- Toothed ring that drives a treadmill's drum through a timing belt.
- Belt: HTD 8M, 40 mm wide. The drive needs 80 teeth here; the motor's pulley has the flanges.
- It sits on an aluminium hub: seat 176.1 mm across and 39 mm long, hub bore 80 mm.
- Along the axis there are 44 mm between the drum's end and the frame.
- Around it, a guard's inner radius is 111 mm.
- Peak torque 265 N m, in both directions; 470 rpm. Belt dust, no lubrication.
- 50 a year, so no special tooling.

Eighty teeth of 8 mm pitch give a tip diameter of 202.3 mm. With a 176 mm bore, 9.5 mm of ring is left under the 3.6 mm grooves, enough to shrink it on and do without keys or screws. The 0.1 mm of squeeze makes about 3.5 MPa, and 3.5 x 21,600 mm² x 0.15 x 88 mm holds about 1,000 N m, nearly four times the peak. Ring and hub are both aluminium, so warming doesn't loosen them.

The ring is turned from 6061-T6 tube, 41 mm wide: 1 mm more than the belt and inside the 44 mm. The grooves have a 2.6 mm radius, so the cutter is about 5 mm thick and too slender for the full width. The teeth are milled half from each face. How the flanks wear in belt dust is to be tested. A 1 mm lead-in at one end of the bore starts it on the hub.

The model, in CadQuery:

```python
"""Drum pulley."""

from math import cos, pi, radians, sin, sqrt
import cadquery as cq

TOOTH_PITCH, DRUM_TEETH = 8, 80
GROOVE_DEPTH, GROOVE_R, GROOVE_FLARE, TOOTH_TIP_R = 3.6, 2.6, 6, 0.8  # HTD 8M groove, ISO 13050
DRUM_PULLEY_D = round(DRUM_TEETH * TOOTH_PITCH / pi - 1.37, 1)
TEETH_W = 41
PULLEY_BORE = 176


def groove_points(tip):
    """One flank of a groove on +x: the floor's centre, both ends of the straight flank, and the centre of the tip's rounding."""
    flare = radians(GROOVE_FLARE)
    centre = cq.Vector(tip - GROOVE_DEPTH + GROOVE_R, 0)
    along, normal = cq.Vector(cos(flare), sin(flare)), cq.Vector(-sin(flare), cos(flare))
    start = centre + normal * (GROOVE_R + TOOTH_TIP_R)
    run = sqrt((tip - TOOTH_TIP_R) ** 2 - start.dot(normal) ** 2) - start.dot(along)
    low = centre + normal * GROOVE_R
    return centre, low, low + along * run, start + along * run


def tooth_grooves(diameter, teeth, z0, z1):
    centre, low, high, rounding = groove_points(diameter / 2)
    outward = rounding.normalized()
    land = outward * (diameter / 2)
    middle = rounding + (outward + (high - rounding).normalized()).normalized() * TOOTH_TIP_R
    groove = (
        cq.Workplane("XY", origin=(0, 0, z0))
        .moveTo(low.x, -low.y)
        .threePointArc((centre.x - GROOVE_R, 0), (low.x, low.y))
        .lineTo(high.x, high.y)
        .threePointArc((middle.x, middle.y), (land.x, land.y))
        .lineTo(land.x + 1, land.y)
        .lineTo(land.x + 1, -land.y)
        .lineTo(land.x, -land.y)
        .threePointArc((middle.x, -middle.y), (high.x, -high.y))
        .close()
        .extrude(z1 - z0)
        .val()
    )
    return (
        cq.Workplane("XY")
        .polarArray(0, 180 / teeth, 360, teeth)
        .eachpoint(lambda loc: groove.moved(loc))
    )


r, tip = PULLEY_BORE / 2, DRUM_PULLEY_D / 2
pulley = (
    cq.Workplane("XZ")
    .polyline([(r, 0), (tip, 0), (tip, -TEETH_W), (r + 1, -TEETH_W), (r, 1 - TEETH_W)])
    .close()
    .revolve(360, (0, 0, 0), (0, 1, 0))
    .cut(tooth_grooves(DRUM_PULLEY_D, DRUM_TEETH, -TEETH_W, 0))
)

result = pulley
```
